Room air entering an air conditioner passes a washable 0.3 mm mesh. The frame keeps this mesh flat and lets the user pull it out by hand.

Datum: middle of the recess floor, on which the mesh lies; x across, y up, z towards the user; mm.

- Recess: 379.4 x 167.4 at its floor, opening out by 1° a side.
- Four fixed catches, 8 wide, at x ±47 on the top and bottom edges. They reach in to y ±82.7, and their undersides are at z 2.9.
- The cover's ribs, 2 wide at x 0 and ±94, end at z 2.9. Its other parts stay beyond z 11.8 near y 0, and beyond z 6 elsewhere.
- The cover's four hooks pass at x ±183.7 to ±186.5, y 52.4 and -47.2, and are 4 high.
- It must fit either way up and block little air.
- Washed in warm water; 200,000 a year.

Washing and repeated flexing point to polypropylene. The frame is moulded straight on to the mesh, so there is no gluing.

It measures 378 x 167 mm and is 2.5 mm thick. With the mesh that makes 2.8 mm, just under the catches and ribs. At each catch 0.8 mm of frame is held. There is only about 0.2 mm of play at top and bottom, so the frame must be bowed to come free.

Two upright tabs, 24 mm long and 8 mm high, stand on the middle bar at x ±47, in line with the catches. Pulling them bows the frame where it is held.

Bars 5 mm wide lie at x 0 and ±94, under the cover's ribs, so the ribs cost no more open area. Eight windows remain. Four side notches, 16 mm high and 7.9 mm deep, are centred at y ±49.8, midway between the hooks' places for the two ways up. The outline is symmetrical, so it fits either way.

The model, in FreeCAD:

```python
"""Filter frame.

z = 0 is its underside, which lies on the mesh, 0.3 mm above the brief's datum; x and y are the brief's.
SLOT_TOP, SLOT_Z and HOOK_Z are heights above the air conditioner's lower edge, 142 mm more than the brief's y.
"""

import math

import FreeCAD as App
import Part
from FreeCAD import Vector

RIB_DRAFT = 0.6
SLOTS = 9
SLOT_TOP = 211
SLOT_PITCH = 16.6
SLOT_Z = [SLOT_TOP - k * SLOT_PITCH for k in range(SLOTS)]
GRILLE_RIBS = (-94, 0, 94)
HOOK_X = 184.6
HOOK_W = 4
HOOK_Z = (SLOT_Z[1], SLOT_Z[-2])
FILTER_HALF = 189
FILTER_H = 167
FILTER_T = 2.5
NIB_X = 47
PULL_H = 8


def plate(length, width, radius=0):
    box = Part.makeBox(length, width, FILTER_T, Vector(-length / 2, -width / 2, 0))
    if radius:
        upright = [e for e in box.Edges if abs(e.tangentAt(e.FirstParameter).z) > 0.99]
        box = box.makeFillet(radius, upright)
    return box


def four(shape, pitch_x, pitch_y):
    return [
        shape.translated(Vector(sx * pitch_x / 2, sy * pitch_y / 2, 0))
        for sx in (-1, 1)
        for sy in (-1, 1)
    ]


def filter_outline():
    notches = four(
        plate(2 * (FILTER_HALF - HOOK_X + 3.5), HOOK_W + 12),
        2 * FILTER_HALF,
        HOOK_Z[0] - HOOK_Z[1],
    )  # the grille's hooks pass here, whichever way up it lies
    return plate(2 * FILTER_HALF, FILTER_H, 3).cut(notches)


def pull_tab(length, width):
    r = width / 2
    r_top = r - PULL_H * math.tan(math.radians(RIB_DRAFT))
    half = length / 2 - r
    z0, z1 = FILTER_T, FILTER_T + PULL_H
    up = Vector(0, 0, 1)

    profile = Part.makePolygon([
        Vector(-half, -r, z0),
        Vector(-half, r, z0),
        Vector(-half, r_top, z1),
        Vector(-half, -r_top, z1),
        Vector(-half, -r, z0),
    ])
    middle = Part.Face(profile).extrude(Vector(2 * half, 0, 0))
    end = Part.makeCone(r, r_top, PULL_H, Vector(0, 0, z0), up, 180)
    right = end.rotated(Vector(0, 0, 0), up, -90).translated(Vector(half, 0, 0))
    left = end.rotated(Vector(0, 0, 0), up, 90).translated(Vector(-half, 0, 0))
    return middle.multiFuse([left, right]).removeSplitter()


inner_windows = four(
    plate(GRILLE_RIBS[-1] - 5, FILTER_H / 2 - 7, 2),
    GRILLE_RIBS[-1],
    FILTER_H / 2 - 2,
)
outer_windows = four(
    plate(HOOK_X - GRILLE_RIBS[-1] - 11, FILTER_H / 2 - 7, 2),
    GRILLE_RIBS[-1] + HOOK_X - 6,
    FILTER_H / 2 - 2,
)

# pull tabs: it bows, and slips out of its catches
tab = pull_tab(24, 1.8)
pull_tabs = [tab.translated(Vector(x, 0, 0)) for x in (-NIB_X, NIB_X)]

result = filter_outline().cut(inner_windows + outer_windows).multiFuse(pull_tabs).removeSplitter()
Part.show(result)
```
